An artificial thumb hangs on this part; 500 a year. The datum is the pivot bolt's axis, x, from the wrist face; z points out of the palm.

It swings by hand on a 4.97 mm bolt, whose 6.97 mm head bears on it at x 13, between a boss ending at x 12.9 and a cam at 28.5. In (x, z), symmetrical about y 0:
- a barrel 7.94 x 12 along y at (19.5, 21), crossed by an M4 screw pointing 11 to 36 degrees above x: 310 N;
- a 2.5 mm pin at (24.5, 7.5), for a fork 12.3 mm wide inside: 230 N;
- a 2.5 mm pin at (22.5, 12.7), for a 3 mm link, 4.8 mm high, on y 0: 110 N.

It also holds a stop pin of 2.5 mm along x at z -7.5, 6 mm deep from the wrist side; two rollers 2.5 x 5 along z, at x 28.05, from 2.9 to 7.9 mm either side of the bolt; and a magnet 4 x 4 along y at (16, -4.5), starting at y 2.3.

Many holes must agree with one pivot axis, so the bracket is milled from solid 7075-T6 aluminium, which is strong and light.

The body is 12 mm wide, to fit inside the fork, and runs from x 13 to 28.3: 0.1 mm from the boss and 0.2 mm from the cam. A slot 4.6 mm wide, from z 9.5 outward, lets the M4 screw swing and takes the 3 mm link. It leaves two cheeks of 3.7 mm. On the barrel, 310 N over 2 x 3.7 x 8 mm is about 5 MPa. The nose is rounded to 6.5 mm about the barrel, which leaves 2.5 mm of metal.

The rollers lie in one groove, 2.53 mm wide and open to the cam. Their axes are 0.25 mm below the face, so the groove holds them past half their depth and they stand 1 mm proud.

A tail below the bolt carries the stop pin, in a hole 7 mm deep. Pins are pressed into holes 0.02 mm under size.

The model, in CadQuery:

```python
"""Thumb bracket. Swings on the pivot bolt; its tail carries the stop pin and the magnet, its front face the cam's two rollers."""

import math
import cadquery as cq

CRANK_PIN_D = 2.5
PRESS = 0.02
BONDED = 0.03
TRUNNION = (19.5, 21)
WISHBONE_FOOT = (24.5, 7.5)
TIP_LINK_FOOT = (22.5, 12.7)
HUB = (13, 28.3)
HUB_D = 12
CHEEK_GAP = (4.6, 9.5)
TRUNNION_D = 8
BOLT_D = 5
STOP_R = 7.5
ROLLER_D = 2.5
ROLLER_END = 7.9
RAMP_ANGLE = 50
RAMP_CREST = 1
CAM_LIFT = (ROLLER_D / 2 + RAMP_CREST) * (1 - math.cos(math.radians(RAMP_ANGLE)))
CAM_X = HUB[1] + 0.2
ROLLER_X = CAM_X + CAM_LIFT - ROLLER_D / 2
STOP_SEAT = 6
MAGNET, MAGNET_AT = (4, 4), (16, 2.3, -4.5)  # works a reed switch in the hand: 5 mT along the switch with the thumb swung aside, 0.2 with it facing the fingers


def spot(c, a):
    """The point at angle a on the circle c (u, v, r)."""
    return (c[0] + c[2] * math.cos(a), c[1] + c[2] * math.sin(a))


r, bed = HUB_D / 2, (ROLLER_D + BONDED) / 2
pin_r = (CRANK_PIN_D - PRESS) / 2

# Front view: the hub with its tail below and the cheeks above
hub, tail = (0, 0, r), (0, -STOP_R, 2.6)
lean = math.asin((hub[2] - tail[2]) / STOP_R)
body = (
    cq.Workplane("YZ", origin=(HUB[0], 0, 0))
    .moveTo(-r, 30)
    .lineTo(-r, 0)
    .tangentArcPoint(spot(hub, math.pi + lean), relative=False)
    .lineTo(*spot(tail, math.pi + lean))
    .tangentArcPoint(spot(tail, -lean), relative=False)
    .lineTo(*spot(hub, -lean))
    .tangentArcPoint((r, 0), relative=False)
    .lineTo(r, 30)
    .close()
    .extrude(HUB[1] - HUB[0])
)

# Side view: the front face rounds over into the trunnion's eye
brow, eye = (HUB[1] - 8, 12, 8), (*TRUNNION, TRUNNION[0] - HUB[0])
slope = math.atan2(eye[1] - brow[1], eye[0] - brow[0]) - math.acos((brow[2] - eye[2]) / math.dist(brow[:2], eye[:2]))
side = (
    cq.Workplane("XZ")
    .moveTo(HUB[0], -12)
    .lineTo(HUB[1], -12)
    .lineTo(HUB[1], brow[1])
    .tangentArcPoint(spot(brow, slope), relative=False)
    .lineTo(*spot(eye, slope))
    .tangentArcPoint((HUB[0], eye[1]), relative=False)
    .close()
    .extrude(10, both=True)
)
body = body.intersect(side)

# Gap between the cheeks
body = body.cut(
    cq.Workplane("XY", origin=(0, 0, CHEEK_GAP[1])).box(40, CHEEK_GAP[0], 30, centered=(False, True, False))
)

# Trunnion and link pins
body = body.cut(cq.Workplane("XZ").moveTo(*TRUNNION).circle(TRUNNION_D / 2).extrude(10, both=True))
body = body.cut(
    cq.Workplane("XZ").pushPoints([WISHBONE_FOOT, TIP_LINK_FOOT]).circle(pin_r).extrude(10, both=True)
)

# Pivot bolt
body = body.cut(cq.Workplane("YZ").circle(BOLT_D / 2).extrude(40))

# Stop pin: a drilled hole with its point
depth = STOP_SEAT + 1
body = body.cut(
    cq.Workplane("XZ", origin=(HUB[0], 0, -STOP_R))
    .polyline([(0, 0), (depth + 0.6 * pin_r, 0), (depth, pin_r), (0, pin_r)])
    .close()
    .revolve(360, (0, 0), (1, 0))
)

# Bed of the rollers, open to the front
end, fillet = ROLLER_END + bed, bed - 0.1
body = body.cut(
    cq.Workplane("XZ", origin=(ROLLER_X, 0, 0))
    .moveTo(0, -end)
    .lineTo(bed - fillet, -end)
    .tangentArcPoint((bed, fillet - end), relative=False)
    .lineTo(bed, end - fillet)
    .tangentArcPoint((bed - fillet, end), relative=False)
    .lineTo(0, end)
    .close()
    .revolve(360, (0, 0), (0, 1))
)
body = body.cut(
    cq.Workplane("XY", origin=(ROLLER_X, 0, 0))
    .box(HUB[1] - ROLLER_X, 2 * bed, 2 * end, centered=(False, True, True))
    .edges("|X")
    .fillet(fillet)
)

# Magnet
body = body.cut(cq.Workplane("XZ", origin=MAGNET_AT).circle((MAGNET[0] + 0.1) / 2).extrude(-r))

result = body
```
